Background: a detector pole swings on a turntable above a rover's deck. This is the turntable's fixed housing, one a year. Heights are from the tops of the posts it stands on.

- Four posts, 20 x 20 mm, on a 50 mm radius at 90° to each other, square to the deck's axes, each with an M5 thread in its middle.
- Ball bearing 60 x 78 x 10 mm, from height 2 to 12. Its outer ring stands still and must not creep.
- A flat plate holds the bearing from above. It lies at height 12 and has four 3.4 mm holes on a 45.5 mm radius, midway between the posts.
- A turning flange 66 mm across comes up from below to height 2.
- A motor sweeps over it at height 17, out to 48 mm radius.
- The pole's moment is 3 N m, three times that in shocks.
- Damp and dust; weight counts, as it sits high.

The bearing needs a round seat square to its shoulder, so the ring is turned from 6061-T6 tube, and the seat is bored in one chucking. It is 120 mm across, to cover the posts all but their outermost corners, and 12 mm high, flush with the bearing.

The seat is 77.98 mm, a light press that stops creep, with a lead-in at the top. Under it a 2 mm shoulder with a 74 mm bore carries the outer ring and clears the turning flange by 4 mm. Four 5.5 mm holes lead screws into the posts. Shocks of 9 N m over posts 100 mm apart make only 90 N.

To save weight I mill four curved pockets in the underside between the posts, 14 mm wide and 7.5 mm deep. They leave 4 mm of wall round the bearing seat and keep clear of the post faces. The roof above them is 4.5 mm thick, and takes the M3 threads for the holding plate.

The model, in CadQuery:

```python
"""Ring."""

from math import cos, radians, sin
import cadquery as cq

RING_D = 120
RING_T = 12
RING_POST_R = 50
SLEW_D = 78
SLEW_W = 10
SLEW_SEAT = 77.98
RETAINER_SCREW_R = 45.5
RING_POCKET, RING_POCKET_W, RING_POCKET_DEPTH = (22, 68), 14, 7.5  # in its underside, between the posts
CLEARANCE = {2: 2.4, 3: 3.4, 4: 4.5, 5: 5.5, 6: 6.6}


def polar(r, angle):
    return r * cos(radians(angle)), r * sin(radians(angle))


def circle_of(r, count, first=0):
    return [polar(r, first + 360 * k / count) for k in range(count)]


def arc_slot(r, angles, width, start, end):
    first, last = angles
    middle = (first + last) / 2
    inner, outer = r - width / 2, r + width / 2
    (x0, y0), (x1, y1) = polar(r, first), polar(r, last)
    dx0, dy0 = polar(width / 2, first - 90)
    dx1, dy1 = polar(width / 2, last + 90)
    return (
        cq.Workplane("XY", origin=(0, 0, start))
        .moveTo(*polar(inner, first))
        .threePointArc(polar(inner, middle), polar(inner, last))
        .threePointArc((x1 + dx1, y1 + dy1), polar(outer, last))
        .threePointArc(polar(outer, middle), polar(outer, first))
        .threePointArc((x0 + dx0, y0 + dy0), polar(inner, first))
        .close()
        .extrude(end - start)
    )


RING_OUTLINE = [(RING_D / 2, 0), (RING_D / 2, RING_T - 0.5), (RING_D / 2 - 0.5, RING_T)]
RING_INSIDE = [(SLEW_D / 2 + 0.5, RING_T), (SLEW_SEAT / 2, RING_T - 0.5), (SLEW_SEAT / 2, RING_T - SLEW_W), (SLEW_D / 2 - 2, RING_T - SLEW_W), (SLEW_D / 2 - 2, 0)]
RETAINER_SCREWS = circle_of(RETAINER_SCREW_R, 4, 45)

ring = (
    cq.Workplane("XZ")
    .polyline(RING_OUTLINE + RING_INSIDE)
    .close()
    .revolve(360, (0, 0), (0, 1))
)
ring = (
    ring.faces(">Z")
    .workplane(origin=(0, 0, RING_T))
    .pushPoints(circle_of(RING_POST_R, 4))
    .hole(CLEARANCE[5])
)
for k in range(4):
    ring = ring.cut(arc_slot(RING_POST_R, [90 * k + a for a in RING_POCKET], RING_POCKET_W, 0, RING_POCKET_DEPTH))

result = (
    ring.faces(">Z")
    .workplane(origin=(0, 0, RING_T))
    .pushPoints(RETAINER_SCREWS)
    .hole(3)
)
```
